Design the right-hand front wall between a soccer robot's shelf and its deck. It also backs up the ball-handling arm. Positions are ahead of the robot's axis, to the right of it, and above the shelf.

- Shelf: M4 threads 143 ahead, 112 and 148 right.
- Deck: the inner face of its front flange is 162 ahead and begins 205 up. An M4 screw comes from the front at 130 right, 219 up; nobody can reach behind it.
- On the plane 162 ahead, facing forward: a shaft hanger with M4 threads at 146 right, 142 and 190 up; a spring seat with an M3 thread at 106 right, 101 up; a rubber buffer with an M4 stud at 108 right, 70 up.

A hard pass pushes the buffer back with 200 N; the spring gives 10 N. A cable grommet reaches out to 98 right, and the deck's underside is 257 up. Six a year.

Everything in front mounts on one plane and the shelf lies square to it, so an angle with a single bend does the job. It is laser cut from 5052 sheet, which folds without cracking at 4 mm inside radius.

The buffer's push sets the thickness. Between the foot and the deck's screw, 200 N at 70 mm height makes 200 x 70 x 149 / 219 = 9.5 N m. Across the buffer's hole, 3 mm sheet has a section modulus of 83 mm³, so the stress is 114 MPa against a yield of about 190. In 2 mm sheet it would be over 250.

The wall is 60 mm wide, from 100 to 160 right. That clears the grommet and takes in every fixing. It ends 233 up and overlaps the deck's flange by 28 mm. The deck's screw gets a hole for a press nut, since no spanner reaches it. The piece is tumbled, then painted black.

CAD program (OpenSCAD, mm):

```openscad
// Right cheek.

$fn = 96;
eps = 0.01;

hand = -1;  // left 1, right -1
CLEAR_3 = 3.4;
CLEAR_4 = 4.5;
CLINCH_HOLE_4 = 5.4;
BEND_R = 4;  // inside radius
SHELF_Z = 107;
SHELF_T = 5;
SHELF_TOP = SHELF_Z + SHELF_T;
DECK_T = 3;
DECK_SIDE = 165;
CHEEK_T = 3;
CHEEK_Y = [100, 160];
CHEEK_TOP = 345;
CHEEK_FOOT = 30;
CHEEK_SCREW_Z = 331;
CHEEK_X = DECK_SIDE - DECK_T;
CHEEK_MID = (CHEEK_Y[0] + CHEEK_Y[1]) / 2;
CHEEK_FOOT_SCREWS = [[143, 112], [143, 148]];
HANGER_T = 8;
HANGER_Y = 142;
HANGER_SCREW_Z = [254, 302];
ARM_Y = 106;
ARM_BUFFER_AT = [108, 182];
ARM_SPRING_Z = 213;
CORNER_R = 3;

// Points of a quarter arc about c, from angle a to angle b.
function arc(c, r, a, b, n = $fn / 4) =
    [for (i = [0:n]) let (w = a + (b - a) * i / n) c + r * [cos(w), sin(w)]];

// An upright place on the cheek's outer face: Z points outward.
module facing(along, z) {
    translate([CHEEK_X, along, z])
        rotate([0, 90, 0])
            children();
}

// A hole down from z = 0.
module bore(d, depth) {
    translate([0, 0, -depth - eps])
        cylinder(d = d, h = depth + 2 * eps);
}

// The section of a folded sheet with its heel at the origin.
module bent_strip(foot, height, t, r) {
    c = [-r - t, r + t];
    polygon(concat(
        [[-foot, 0]],
        arc(c, r + t, -90, 0),
        [[0, height], [-t, height]],
        arc(c, r, 0, -90),
        [[-foot, t]]
    ));
}

// What a rounded corner loses, with the arc's centre at the origin.
module corner_cutter(r, t) {
    linear_extrude(t + 2 * eps)
        polygon(concat(
            arc([0, 0], r, 0, 90),
            [[0, r + 1], [r + 1, r + 1], [r + 1, 0]]
        ));
}

// A folded angle with its heel on the Y axis: the foot runs to -X, the leg up.
module angle_piece(foot, height, width, t) {
    difference() {
        rotate([90, 0, 0])
            linear_extrude(width, center = true)
                bent_strip(foot, height, t, BEND_R);
        for (side = [0, 1])
            mirror([0, side, 0]) {
                translate([eps, width / 2 - CORNER_R, height - CORNER_R])
                    rotate([0, -90, 0])
                        corner_cutter(CORNER_R, t);
                translate([CORNER_R - foot, width / 2 - CORNER_R, -eps])
                    mirror([1, 0, 0])
                        corner_cutter(CORNER_R, t);
            }
    }
}

difference() {
    translate([CHEEK_X, hand * CHEEK_MID, 0])
        angle_piece(CHEEK_FOOT, CHEEK_TOP - SHELF_TOP, CHEEK_Y[1] - CHEEK_Y[0], CHEEK_T);

    for (p = CHEEK_FOOT_SCREWS)
        translate([p[0], hand * p[1], CHEEK_T])
            bore(CLEAR_4, CHEEK_T);
    for (z = HANGER_SCREW_Z)
        facing(hand * (HANGER_Y + HANGER_T / 2), z - SHELF_TOP)
            bore(CLEAR_4, CHEEK_T);
    facing(hand * ARM_Y, ARM_SPRING_Z - SHELF_TOP)
        bore(CLEAR_3, CHEEK_T);
    facing(hand * ARM_BUFFER_AT[0], ARM_BUFFER_AT[1] - SHELF_TOP)
        bore(CLEAR_4, CHEEK_T);
    facing(hand * CHEEK_MID, CHEEK_SCREW_Z - SHELF_TOP)
        bore(CLINCH_HOLE_4, CHEEK_T);
}
```
